- What it does: closes most of the gap behind a robot vacuum's main brush, so that dirt thrown backward stays at the suction mouth.
- Where it sits: in a straight groove in the underside of the brush guard, 156 mm long, 1 mm wide and 2.2 mm deep. The guard's underside is 3.5 mm above the floor.
- It must clear a flat hard floor by at least 0.5 mm, to avoid drag and noise, and give way to rugs, joints and grit in both directions.
- It meets dust, hair and some water.
- 200,000 pieces a year.

Groove and floor set most of this piece; what remains is its reach and what it is made of. It has to bend over a rug and come back straight, wet or dry, so it is EPDM rubber.

The strip is 156 x 5 x 1 mm. With 2.2 mm in the groove it stands 2.8 mm out of the guard, which closes the 3.5 mm gap to 0.7 mm. That keeps it off a flat floor. At 1 mm thick and 2.8 mm free it folds either way when something passes.

A plain rectangle needs no mould. It is die cut from 1 mm sheet and glued into the groove.

CAD program (OpenSCAD, mm):

```openscad
// Scraper lip.

$fn = 96;

length = 156;
width = 5;
thickness = 1;

translate([-length / 2, 0, 0])
    cube([length, width, thickness]);
```
